- Job: front of a rack-mounted RF box; carries the whole box, 12 kg with its centre about 210 mm behind.
- Datum: centre of the panel's back face; x right, y up, seen from the front.
- Rack: 482.6 mm wide, M6 screws at x ±232.55, y ±44.45; height at most 177 mm.
- Body behind: 448 wide, 144 high, centred. Its floor flange takes M4 screws at x ±90 and ±165, y -61. Side brackets hold the panel from behind, by M4 weld studs on its back at x ±210, y ±54.
- Two displays, 50.3 × 19, centred at x -137, y ±30, faces 8 mm behind the datum. Their board stands on four weld studs, 5 × 16 and tapped M3, on the panel's back at x -181 and -93, y ±45.
- Two 7.95 mm spindles at x -37 and 102, y 2, ending 1 mm behind; a 4 mm hexagon driver must reach them.
- Handles: M5 screws at x ±206, y ±40.
- The back must make electrical contact with the body. Dry room, 10 to 40 °C.
- 200 a year.

The panel is a bracket as well as a face. At 12 kg and 210 mm the moment is 24.7 N m. Over studs 108 mm apart that is 114 N at each corner, 22.5 mm inboard of the rack screw, or 2.6 N m. A 4 mm sheet bending over half its height (75 mm) sees about 13 MPa, low for 5052.

It is laser cut flat, 482.6 × 150 mm, with open-ended rack slots 7.5 mm wide. The floor screws are countersunk to 8 mm, which uses 1.75 mm of the thickness and leaves the front flush.

The windows are 77 × 39.5 mm. The displays sit 12 mm behind the front face, and the 10 mm margin above and below keeps them in full view from about 40° off. The spindle holes are 8 mm, so they guide the driver to the socket. The front is powder coated; the back is masked, so that no paint breaks its contact with the body.

The part in build123d (millimetres):

```python
"""Front panel, without its weld studs. The solid stands on the brief's datum, with z toward the front.

AXIS_Z, PANEL_SCREW_Z and the heights of places of the product count from the panel's lower edge.
"""

from build123d import *

PANEL_W, PANEL_H, PANEL_T = 482.6, 150, 4
MID = PANEL_H / 2
SLOT_W, RACK_SCREWS, SLOT_PITCH = 7.5, 465.1, 88.9  # IEC 60297 rack rails: M6 screws, 2 U apart
WINDOW_X, WINDOW_W, WINDOW_H, WINDOW_PITCH = -137, 77, 39.5, 60
HANDLE_X, HANDLE_PITCH, HANDLE_HOLE = 206, 80, 6.5
C1_X, C2_X, AXIS_Z, TUNE_HOLE = -37, 102, 77, 8
PANEL_SCREW_X, PANEL_SCREW_Z = (-165, -90, 90, 165), 14
CLEAR = {3: 3.4, 4: 4.5, 5: 5.5}
COUNTERSINK = {3: 6, 4: 8}
FRONT = Rot(90, 0, 0)


def grid(at, dx, dy=0):
    """Two or four places about the middle of a face."""
    return [at * p for p in GridLocations(dx, dy, 2 if dx else 1, 2 if dy else 1).local_locations]


PANEL_AT = Pos(0, 0, MID) * FRONT
HANDLES = grid(PANEL_AT, 2 * HANDLE_X, HANDLE_PITCH)


def holes(at, places, d, depth=PANEL_T):
    """Holes at places of the product, in the piece that stands at `at`."""
    with Locations(*[at.inverse() * p for p in places]):
        Hole(d / 2, depth)


with BuildPart() as panel:
    with BuildSketch():
        RectangleRounded(PANEL_W, PANEL_H, 1)
        with GridLocations(PANEL_W, SLOT_PITCH, 2, 2):
            SlotCenterToCenter(PANEL_W - RACK_SCREWS, SLOT_W, mode=Mode.SUBTRACT)
        with Locations((WINDOW_X, 0)), GridLocations(0, WINDOW_PITCH, 1, 2):
            Rectangle(WINDOW_W, WINDOW_H, mode=Mode.SUBTRACT)
        with Locations((C1_X, AXIS_Z - MID), (C2_X, AXIS_Z - MID)):
            Circle(TUNE_HOLE / 2, mode=Mode.SUBTRACT)
    extrude(amount=PANEL_T)
    holes(PANEL_AT, HANDLES, HANDLE_HOLE)
    with Locations(*[(x, PANEL_SCREW_Z - MID, PANEL_T) for x in PANEL_SCREW_X]):
        CounterSinkHole(CLEAR[4] / 2, COUNTERSINK[4] / 2, counter_sink_angle=90)

result = panel.part
```
